Opposite the port, a sliding vacuum gate must halt while its carriage goes on and presses it to the seat. This part halts it, one on each side, so 600 a year.

Coordinates start at the port's axis, z at the front wall's inner face. An 8 mm hardened wheel on the gate arrives at 9 mm/s and must stop with its front at x 31 mm. It covers y 80.6 to 87.1, with a 0.3 mm chamfer at each end. Its axis then moves from z 11.2 down to 8.6 under load. The load is half of 0.36 kN from the gate and 0.17 kN from springs: 0.27 kN.

An end bar stands at x 104.3. A brazed rail has its inner face at y 88.8, with an M4 thread at x 65 and a pin hole at x 83, both at z 4.76. The gate's rim reaches y 81.3 at x 31, and the carriage passes at z 15.4. The part goes in after the body's furnace braze. It works in high vacuum and is baked at 150 °C.

The wheel touches only a line on the bar's end. With 4.4 mm of shared width the contact pressure is √(61 N/mm x 110 GPa / (π x 4 mm)) = 730 MPa, which would dent annealed 304. So the bar is 17-4PH, milled and then aged to 44 HRC. It is screwed in after the braze, whose heat would undo the ageing.

The bar is 73.3 mm long and reaches from the wheel to the end bar. The thrust passes straight along it, and the screw only keeps it in place. At the 4.5 mm screw hole the direct stress is 270/(6.35 x 8.2) = 5 MPa.

A width of 6.35 mm leaves 1.1 mm to the gate's rim. At 12.7 mm high, the end face reaches 1.5 mm above the wheel's highest line of contact and stays 2.7 mm under the carriage.

A 3 mm hole lies over the rail's pin hole, which would otherwise trap gas.

The braze leaves fillets in the corners between wall, rail and end bar. A fillet of a few tenths of a millimetre would hold a sharp-edged bar off its faces by as much. The same bar serves both sides, so the rail is on its left in one place and on its right in the other. Five edges therefore have a 1 mm chamfer: both long edges at the wall and, at the end bar, the lower edge and both upright ones. The screw's head, 7 mm across, reaches down to z 1.3 mm and so still bears on the flat.

The model, in CadQuery:

```python
"""Stop bar. Screwed to the rail, it stands against the end bar and halts a stop wheel; the small hole vents the rail pin's seat.
Here x starts at the end that meets the wheel, 31 from the port's axis, and y in the middle of the bar's width; z starts at the front wall"""

import cadquery as cq

BAR = 12.7
BODY_END = 117
RAIL = 9.525  # the rail's height and width
RAIL_PINS = (83, -249)
LINK_X = 27
NOSE_WHEEL = 8
STOP_W = 6.35
STOP_H = 12.7
BEVEL = 1  # clears the braze's fillets
STOP_X, STOP_SCREW_X = LINK_X + NOSE_WHEEL / 2, 65
STOP_BAR_L = BODY_END - BAR - STOP_X

STOP_HOLES = [((x - STOP_X, RAIL / 2), d) for x, d in ((RAIL_PINS[0], 3), (STOP_SCREW_X, 4.5))]

result = cq.Workplane("XY").box(STOP_BAR_L, STOP_W, STOP_H, centered=(False, True, False))
# Both long edges at the wall and three at the end bar, as the rail may be on either side
result = result.edges("(<Z or >X) except (<X or >Z)").chamfer(BEVEL)
for place, d in STOP_HOLES:
    result = (
        result.copyWorkplane(cq.Workplane("XZ", origin=(0, -STOP_W / 2, 0)))
        .pushPoints([place])
        .hole(d)
    )
```
